Two downward-looking sensors on a small aircraft hang at the roots of its landing legs, and each needs a holder. The holder shares the leg's M3 cross bolt, the datum, and is clamped against the flat side of the leg socket, 11.5 mm from the leg's mid-plane; the socket slopes down and outward at 45°, and its depth tapers from 14 to 10 mm between 5.5 and 17.5 mm along the leg. The sensor board, 18 x 22 mm and 2 g, has two M2 holes 16 apart across the leg's plane, and its upper face belongs 24.5 below the bolt and 1.5 outward. It must stay level in propeller wash and vibration; the need is two a year.

One bolt alone would let the holder turn, and the sensor would look askew. A ledge 7 mm long therefore reaches under the socket's sloping flank with a gap of about 0.25 mm. It stops the holder from swinging outward, while the bolt's clamping holds it the other way.

A flat arm, 2.4 mm thick, hangs from the bolt and widens downward into a shelf of 18 x 23 mm, which backs the whole board. The board is screwed on from below. Two hexagonal recesses on top, 0.6 mm deep, keep the M2 nuts from turning, so one screwdriver is enough.

With only 2 g to carry, the thickness serves stiffness and handling rather than strength. Arm and shelf bend in two planes at right angles, so in filament printed flat on one of them, the other would be loaded across its layers. PA12 from powder avoids that, and the ledge needs no support.

CAD program (build123d, mm):

```python
"""Sensor bracket. Hangs on a leg bolt (the y axis), beside the socket; a ledge against the socket's flank keeps it upright."""

from build123d import *

M2_CLEAR = 2.3
M3_CLEAR = 3.4
M2_NUT_AF = 4.0  # its printed pockets are no wider, so that they always stop the corners; the screw draws the nut in
PLAY = 0.3
BOLT_X = 70.5
BOLT_Z = 107.5
LEG_ANGLE = 45
SOCKET_W = 23
SOCKET_ROWS = [(-1, 11, SOCKET_W, 2), (5.5, 14, SOCKET_W, 2), (17.5, 10, 16.5, 2)]  # along the leg, depth, width, facet
BRACKET_T, BRACKET_ARM, SHELF_Z, SHELF_W, SHELF_X = 2.4, 9.4, 83, 18, 72
LEDGE_T, LEDGE_L = 3, 7
SENSOR_HOLES = 16
SENSOR_NUT_SINK = 0.6

drop, side, shelf_x = BOLT_Z - SHELF_Z, SOCKET_W / 2, SHELF_X - BOLT_X
(s0, t0, *_), (s1, t1, *_) = SOCKET_ROWS[1:]
flank = [Vector(-t / 2, -s).rotate(Axis.Z, LEG_ANGLE) for s, t in ((s0, t0), (s1, t1))]
a, b = (flank[0] + (flank[1] - flank[0]) * f - Vector(0, PLAY) for f in (0.1, 0.7))
with BuildPart() as bracket:
    with BuildSketch(Plane.XZ.offset(-side)):
        Circle(BRACKET_ARM / 2)
        Polygon((BRACKET_ARM / 2, 0), (-BRACKET_ARM / 2, 0), (shelf_x - SHELF_W / 2, BRACKET_T - drop), (shelf_x - SHELF_W / 2, -drop), (shelf_x + SHELF_W / 2, -drop),
                (shelf_x + SHELF_W / 2, BRACKET_T - drop), align=None)
        Circle(M3_CLEAR / 2, mode=Mode.SUBTRACT)
    extrude(amount=-BRACKET_T)
    with BuildSketch(Plane.XZ.offset(-side)):
        Polygon(a, a - Vector(0, LEDGE_T), b - Vector(0, LEDGE_T), b, align=None)
    extrude(amount=LEDGE_L)
    with BuildSketch(Plane.XY.offset(-drop)) as shelf:
        with Locations((shelf_x, 0)):
            Rectangle(SHELF_W, 2 * side)
            fillet(shelf.vertices().group_by(Axis.Y)[0], 3)
            with GridLocations(0, SENSOR_HOLES, 1, 2):
                Circle(M2_CLEAR / 2, mode=Mode.SUBTRACT)
    extrude(amount=BRACKET_T)
    with BuildSketch(Plane.XY.offset(BRACKET_T - drop)):
        with Locations((shelf_x, 0)), GridLocations(0, SENSOR_HOLES, 1, 2):
            RegularPolygon(M2_NUT_AF / 2, 6, major_radius=False, rotation=90)
    extrude(amount=-SENSOR_NUT_SINK, mode=Mode.SUBTRACT)

result = bracket.part
```
